Lifting propeller for two of the four rotors of a small toy drone. It turns anticlockwise seen from above. Heights are from the top face of the motor's bush.

1. The shaft is plain, 0.8 mm in diameter, and ends at 4.6 mm.
2. The motor housing's top lies at 0.4 mm; nothing may rub on it or on the bush.
3. Lift is 0.12 N at about 27,000 rpm for 0.5 mN·m, and 0.21 N at about 37,000 rpm for 0.9 mN·m. The motor gives 1.0 mN·m at most in flight, and about 2.8 mN·m when blocked.
4. The next rotor's axis is 67 mm away, with an equal propeller.
5. When the drone is folded, the blades lie over a body whose top is at −0.1 mm.
6. It hits walls and floors often, must not shatter, and is changed by hand.
7. 600,000 a year.

Frequent knocks call for a tough plastic, so the propeller is injection moulded in PP, hub and two blades in one.

It is 44.5 mm across, which leaves over 22 mm between neighbouring discs. Nominal pitch is 24 mm. The blades are cambered, up to 5.9 mm in chord and about 0.85 mm thick, with 0.22 mm edges where the mould parts. Lift and torque need a thrust test.

At 37,000 rpm one blade of about 0.06 g, centred 12 mm out, pulls 0.00006 × 0.012 × 3,875² = 11 N. On roughly 2.2 mm² at the hub that is 5 MPa, low for PP.

The 0.77 mm bore presses on the shaft. If the grip relaxes to 10 MPa at friction 0.2, it still holds 0.2 × 10 × π × 0.8 × 3.5 × 0.4 = 7 mN·m. The bore's floor meets the shaft's end and sets the hub 0.8 mm above the bush. A 0.5 mm hole vents it.

The part in FreeCAD (millimetres):

```python
"""Propeller A. z = 0 is the hub's underside, 0.8 above the top of the motor's bush.
HEIGHT, MOTOR_Z, HUB_Z and BLADE_Z are levels above the ground on which the drone stands; the bush's top is at 29.6 there."""

import math
import FreeCAD as App
import Part
from FreeCAD import Vector

DRAFT = 0.6             # degrees, where a call of pin gives no other; here each does, and the bore and its vent are straight
HEIGHT = 35.0
SHAFT_L = 5.2
MOTOR_Z = 29.0          # top face of the can
PROP_PITCH = 24.0
HUB_D = 3.8
HUB_Z = 30.4
BLADE_Z = 32.5
BLADE_CAMBER = (3.2, 0.35)      # the camber line falls by the second over the first, to each side
BLADE_EDGE = 0.22       # land at the leading and trailing edge, where the mould parts
BLADE_T = (0.85, 0.3)
AEROFOIL = [(0, 0), (0.04, 0.55), (0.14, 0.9), (0.38, 1), (0.68, 0.92), (0.87, 0.54), (1, 0)]     # share of the chord from the leading edge, and of the thickness over the land
BLADE = [(1.0, 1.4), (4, 1.98), (7, 2.47), (10, 2.82), (13, 2.95), (15.5, 2.8), (17.6, 2.49), (19.3, 2.06), (20.6, 1.6), (21.5, 1.13), (22.0, 0.72), (22.25, 0.33)]     # radius, half chord
PROP_BORE = 0.77
PROP_VENT = 0.5         # through the bore's floor, which seats on the shaft's end


def pin(x, y, z0, z1, d, draft=DRAFT):
    """A round boss or core pin, d across at z0, that narrows toward z1."""
    h = abs(z1 - z0)
    base, axis = Vector(x, y, z0), Vector(0, 0, z1 - z0)
    return Part.makeCone(d / 2, d / 2 - h * math.tan(math.radians(draft)), h, base, axis) if draft else Part.makeCylinder(d / 2, h, base, axis)


def blade_slope(r):
    return PROP_PITCH / (2 * math.pi * math.hypot(r, 6))


def camber_z(r, y, hand):
    """Height of a blade's camber line at radius r, y across the blade."""
    half, fall = BLADE_CAMBER
    return BLADE_Z - HUB_Z + hand * y * blade_slope(r) - fall * (y / half) ** 2


def spline(points, steps):
    curve = Part.BSplineCurve()
    curve.interpolate(Points=points, Parameters=steps)
    return curve.toShape()


def blade_section(r, half, hand):
    """A cambered aerofoil with a round nose and a thin tail."""
    body = max(min(BLADE_T[0], 2 * half * BLADE_T[1]) - BLADE_EDGE, 0.08)
    across = [(hand * half * (1 - 2 * share), (BLADE_EDGE + body * thick) * math.hypot(1, blade_slope(r))) for share, thick in AEROFOIL]
    upper, lower = ([Vector(r, y, camber_z(r, y, hand) + s * t / 2) for y, t in across] for s in (1, -1))
    steps = [math.sqrt(share) for share, _ in AEROFOIL]
    return Part.Wire([spline(upper, steps), Part.makeLine(upper[-1], lower[-1]), spline(lower, steps), Part.makeLine(lower[0], upper[0])])


hand = 1

blade = Part.makeLoft([blade_section(r, half, hand) for r, half in BLADE], True, False, False, 8)

hub = Part.makeCylinder(HUB_D / 2, HEIGHT - HUB_Z)
hub = hub.makeFillet(0.45, [e for e in hub.Edges if abs(e.CenterOfMass.z - (HEIGHT - HUB_Z)) < 0.001])

prop = hub.multiFuse([blade, blade.rotated(Vector(0, 0, 0), Vector(0, 0, 1), 180)]).removeSplitter()
for core in (pin(0, 0, 0, 0.3, PROP_BORE + 0.4, 35), pin(0, 0, 0, MOTOR_Z + SHAFT_L - HUB_Z, PROP_BORE, 0), pin(0, 0, 0, HEIGHT - HUB_Z, PROP_VENT, 0)):
    prop = prop.cut(core)

result = prop
Part.show(result)
```
